High in the guard of a small racing drone, something must hold two thin upright plates apart and carry the video antenna.

The plates' inner faces are 19 mm apart. Each is 2 mm thick and has one 3.2 mm clearance hole; the two holes share an axis, which is our datum. An M3 screw 6 mm long comes through each.

The antenna weighs 0.9 g and hangs on a nylon cable tie, 2 mm wide, looped round this part 4 mm left of the middle. It must keep its backward lean of 41 degrees from vertical through vibration and knocks, and the pilot must be able to choose that angle at assembly. In a crash the plates are pressed with up to 22.5 N each, and this part keeps them from folding together.

It's used outdoors in dry weather. Plan for 5,000 a year, with threads that survive repairs.

A tie slips round a smooth rod, so the section is a hexagon: the tie beds on six flats and cannot turn on the bar. The bar itself can be set to any angle before its end screws are tightened, and that fixes the antenna's lean.

Hexagon bar, 5 mm across flats, comes as stock and needs no work along its length. It is sawn a little over length, then each end is faced, drilled and tapped in a collet, and the facing brings it to 19 mm. The square-faced ends set the gap between the plates and keep them upright.

Aluminium 6061-T6 gives threads that bear repeated use at little weight, and black anodising protects it. M3 in a 5 mm hexagon leaves 1 mm of wall at the flats. The thread is 4.8 mm deep for 4 mm of screw, with drilling to 6.2 mm so the tap does not bottom. A small countersink at each mouth starts the screw.

The model, in CadQuery:

```python
"""Top bar."""

import math
import cadquery as cq

M3 = 3
M3_PITCH = 0.5
CAGE_W = 19
TOP_BAR_AF = 5
END_THREAD_L, END_DRILL_L, MOUTH = 4.8, 6.2, 0.2  # M3 in both ends of the bar


def end_holes():
    """The blind M3 holes in both ends of a cross member that lies along y."""
    core = (M3 - M3_PITCH) / 2
    hole = (
        cq.Workplane("XY", origin=(0, CAGE_W / 2, 0))
        .polyline([(0, 0), (M3 / 2 + MOUTH, 0), (M3 / 2, -MOUTH), (M3 / 2, -END_THREAD_L), (core, -END_THREAD_L),
                   (core, -END_DRILL_L), (0, -END_DRILL_L - core * math.tan(math.radians(20)))])
        .close()
        .revolve(360, (0, 0, 0), (0, 1, 0))
    )
    return hole.mirror("XZ", union=True)


corner_r = TOP_BAR_AF / 2 / math.cos(math.radians(30))
corners = [(corner_r * math.cos(math.radians(a)), corner_r * math.sin(math.radians(a))) for a in range(30, 390, 60)]

bar = (
    cq.Workplane("XZ")
    .polyline(corners)
    .close()
    .extrude(CAGE_W / 2, both=True)
    .cut(end_holes())
)

result = bar
```
